A hobby servo's 24-tooth shaft, 5.76 mm over the tips, turns this crank through 133 degrees with up to 0.36 N m, and the crank pulls two gripper links. Measured on the shaft axis from the top of the frame's plate, the shaft enters from below at -3 and is held by an M3 pan-head screw; the frame offers an 8.2 mm bearing hole from -3 to +2.1; and the links' pins stand opposite each other, 9.3 mm from the axis, rising from +5.6 as 3.6 mm for 1.6 mm, then as a 2.8 mm neck up to +8.4, where a head is formed, with 42 N on each. The links lie between +2.6 and +5.4 and come within 5.5 mm of the axis, while two jaw pins with 3.8 mm heads reach +6.4 and swing in from 14 mm out, 89 degrees anticlockwise from their crank pin, to 9.4 mm out at 126 degrees.

The disc has to sit above the links, yet the jaw pins rise higher than its underside at +5.7. Two reliefs, 1.2 mm deep, let them in with 0.5 mm to spare. The disc is 24.4 mm across and 2.6 mm thick. Its 9.3 mm hub passes between the links, and an 8.0 mm journal runs in the frame.

The spline is 3.2 mm deep, so the shaft bottoms in it and the screw can't clamp the frame's plate. A 3.7 mm web takes the screw, whose 5.6 mm head goes down a 6.35 mm bore. Each pin bears in a 3.8 mm counterbore, and a 3.1 mm hole lets the neck through but holds the formed head. A notch in the rim marks the crank's position. Everything draws along the axis, so ABS in a plain two-part mould makes it without slides.

CAD program (build123d, mm):

```python
"""Crank disc."""

from math import cos, radians, sin, tan
from build123d import *

DRAFT = 0.5  # degrees, on walls and bores
FREE_DRAFT = 1  # degrees, where nothing fits
PLAY = 0.2  # of pivots and guides
LIFT = 0.1  # between faces that lie on each other
EDGE = 0.4  # half of it chamfers the rim's top edge and rounds the corner at the bore's floor
BLEND = 0.6  # radius of inside corners
LEAD_IN = 0.3
SPLINE_TEETH = 24
SPLINE_MAJOR, SPLINE_MINOR = 5.76, 5.1  # the shaft's own: a socket has them at its mouth, and its draft makes a push fit, 0.05 tight at the floor
SHAFT_SCREW_HOLE = 3.2  # for a servo's M2.6 or M3 shaft screw
PLATE = 3
PEDESTAL_HEIGHT = 2.1
HUB_HOLE = 8.2  # at the top
CRANK = 9.3
PIN_HOLE, NECK_HOLE, NECK_LENGTH = 3.8, 3.1, 0.9
JAW_TOP = 2.5
LINK_Z = JAW_TOP + LIFT
LINK_THICK = 2.8
COLLAR_HEIGHT = 0.2
DISC, DISC_THICK = 24.4, 2.6
DISC_Z = LINK_Z + LINK_THICK + COLLAR_HEIGHT + LIFT
DISC_TOP = DISC_Z + DISC_THICK
BORE, BORE_FLOOR = 6.35, 3.9
NOTCH, NOTCH_DEPTH = 3.4, 1
RELIEF, RELIEF_AT, RELIEF_ANGLE, RELIEF_DEPTH = 19, 15, -59, 1.2  # lets the jaw pins in under the disc
HUB, HUB_Z = 9.3, PEDESTAL_HEIGHT + LIFT
JOURNAL, JOURNAL_END = HUB_HOLE - PLAY, -PLATE
HUB_SPLINE_DEPTH = 3.2  # the servo's shaft bottoms in it, so that its screw can't clamp the plate
STANDING = (Align.CENTER, Align.CENTER, Align.MIN)


def lean(length, angle=DRAFT):
    return length * tan(radians(angle))


def polar(radius, angle):
    return radius * cos(radians(angle)), radius * sin(radians(angle))


def corner(sketch, x, y):
    """The corner of a sketch that lies nearest to a point."""
    return sketch.vertices().sort_by_distance((x, y))[0]


def spline_socket(depth):
    """What a 24-tooth servo shaft needs cut from a piece that stands on z = 0, with its lead-in."""
    pitch = 360 / SPLINE_TEETH
    tooth = [(SPLINE_MINOR, -0.1), (SPLINE_MAJOR, -0.4), (SPLINE_MAJOR + 1, 0), (SPLINE_MAJOR, 0.4), (SPLINE_MINOR, 0.1)]
    with BuildPart() as socket:
        with BuildSketch():
            Circle(SPLINE_MAJOR / 2)
            with PolarLocations(0, SPLINE_TEETH, start_angle=pitch / 2):
                Polygon(*[polar(d / 2, share * pitch) for d, share in tooth], align=None, mode=Mode.SUBTRACT)
        extrude(amount=depth, taper=DRAFT)
        Cone(SPLINE_MINOR / 2 + LEAD_IN, SPLINE_MINOR / 2 - LEAD_IN, 2 * LEAD_IN, align=STANDING)
    return socket.part


def pivot_hole(length):
    """What a pivot pin needs cut from a piece that stands on z = 0: lead-in, counterbore, and the hole for the neck."""
    floor = length - NECK_LENGTH
    with BuildPart() as hole:
        with BuildSketch(Plane.XZ):
            Polygon((0, 0), (PIN_HOLE / 2 + LEAD_IN, 0), (PIN_HOLE / 2, LEAD_IN), (PIN_HOLE / 2, floor), (NECK_HOLE / 2, floor), (NECK_HOLE / 2, length), (0, length), align=None)
        revolve(axis=Axis.Z)
    return hole.part


tip = JOURNAL / 2 - lean(HUB_Z - JOURNAL_END - LEAD_IN)
with BuildPart() as disc:
    # disc, hub, journal, the bore for the servo's screw and the web that it seats on
    with BuildSketch(Plane.XZ) as section:
        Polygon((SHAFT_SCREW_HOLE / 2 + lean(BORE_FLOOR - JOURNAL_END, FREE_DRAFT), JOURNAL_END), (tip - LEAD_IN, JOURNAL_END), (tip, JOURNAL_END + LEAD_IN), (JOURNAL / 2, HUB_Z),
                (HUB / 2, HUB_Z), (HUB / 2 + lean(DISC_Z - HUB_Z, FREE_DRAFT), DISC_Z), (DISC / 2, DISC_Z), (DISC / 2, DISC_TOP), (BORE / 2, DISC_TOP),
                (BORE / 2 - lean(DISC_TOP - BORE_FLOOR), BORE_FLOOR), (SHAFT_SCREW_HOLE / 2, BORE_FLOOR), align=None)
        chamfer(section.vertices().group_by(Axis.X)[-1].sort_by(Axis.Y)[-1], EDGE / 2)
        fillet(corner(section, HUB / 2, DISC_Z), BLEND)
        fillet(corner(section, BORE / 2, BORE_FLOOR), EDGE / 2)
    revolve(axis=Axis.Z)

    with Locations((0, 0, JOURNAL_END)):
        add(spline_socket(HUB_SPLINE_DEPTH), mode=Mode.SUBTRACT)

    with BuildSketch(Plane.XY.offset(DISC_Z)):
        with PolarLocations(RELIEF_AT, 2, start_angle=RELIEF_ANGLE):
            Circle(RELIEF / 2)
    extrude(amount=RELIEF_DEPTH, mode=Mode.SUBTRACT)
    with Locations((-CRANK, 0, DISC_Z), (CRANK, 0, DISC_Z)):
        add(pivot_hole(DISC_THICK), mode=Mode.SUBTRACT)
    # index notch
    with Locations((0, NOTCH_DEPTH - (DISC + NOTCH) / 2, DISC_TOP)):
        Hole(NOTCH / 2)

result = disc.part
```
